We need 900 of these planet gears a year, three for each wheel drive. One runs between a sun of 21 teeth and a fixed internal gear of 117, both module 0.6 with a 20 degree pressure angle, and its centre is 20.7 mm from the sun's. It turns on a drawn-cup needle bearing, 8 × 12 × 8 mm, whose cup must be held tight in the gear. Steel washers lie against both sides, and the carrier leaves 10.3 mm between them. At peak the sun pushes with 370 N and the internal gear with about as much again, at about 1,100 rpm relative to the carrier. The gear runs in grease, in both directions.

The centre distance fixes the tooth count: 2 × 20.7 / 0.6 - 21 = 48. That makes the gear 30 mm across its tips.

It is 10 mm wide, which leaves 0.3 mm of end play. The needle cup is 8 mm long, so it sits 1 mm inside each face and never touches the washers. The tooth load is then 37 N per mm of width.

Each tooth is loaded on both flanks, once by the sun and once by the internal gear, and is small at this module. I use 16MnCr5, hobbed and then case-hardened, for a hard flank over a tough core. The blank is turned first, with 0.3 mm chamfers on bore and rim.

Hardening moves the bore a little, so the cup's seat is ground afterwards to 11.98 mm. The 12 mm cup then grips without another fastener, and 7.7 mm of steel between bore and tooth roots supports it.

CAD program (CadQuery, mm):

```python
"""First planet."""

import math
import cadquery as cq

PRESS = 0.02  # off the diameter of the needle cup's N6 seat
MODULE = 0.6
BACKLASH = 0.06
FIRST_PLANET = 48
FIRST_W = 10
FIRST_NEEDLE = (8, 12, 8, 15)


def polar(r, angle):
    return r * math.cos(math.radians(angle)), r * math.sin(math.radians(angle))


def spread(count, first=0):
    return [first + 360 * k / count for k in range(count)]


def tooth(module, teeth, root, tip, thicker):
    """One flank of a 20 degree involute tooth from root to tip, as (radius, degrees off the tooth's middle)."""
    pressure = math.radians(20)
    base = module * teeth / 2 * math.cos(pressure)
    involute = lambda angle: math.tan(angle) - angle
    half = lambda r: math.degrees((math.pi / 2 + thicker / module) / teeth + involute(pressure) - involute(math.acos(base / r)))
    return [(r, half(r)) for r in (root, 0.6 * root + 0.4 * tip, tip)]


def gear(module, teeth, root, tip, thicker):
    """A toothed outline, with a tooth's middle on +x."""
    flank = tooth(module, teeth, root, tip, thicker)
    outline = cq.Workplane("XY")
    for k, middle in enumerate(spread(teeth)):
        rising, falling = ([polar(r, middle + side * a) for r, a in flank] for side in (-1, 1))
        outline = outline.lineTo(*rising[0]) if k else outline.moveTo(*rising[0])
        outline = (
            outline.threePointArc(rising[1], rising[2])
            .lineTo(*falling[2])
            .threePointArc(falling[1], falling[0])
        )
    return outline.close()


def tip_r(module, teeth):
    return module * (teeth / 2 + 1)


blank = (
    cq.Workplane("XY")
    .circle(tip_r(MODULE, FIRST_PLANET))
    .circle((FIRST_NEEDLE[1] - PRESS) / 2)
    .extrude(FIRST_W)
    .faces("|Z")
    .edges()
    .chamfer(0.3)
)

# the teeth run past the blank's rim, which gives them their tips
toothed = gear(
    MODULE,
    FIRST_PLANET,
    MODULE * (FIRST_PLANET / 2 - 1.25),
    tip_r(MODULE, FIRST_PLANET) + 0.1 * MODULE,
    -BACKLASH,
).extrude(FIRST_W)

result = blank.intersect(toothed)
```
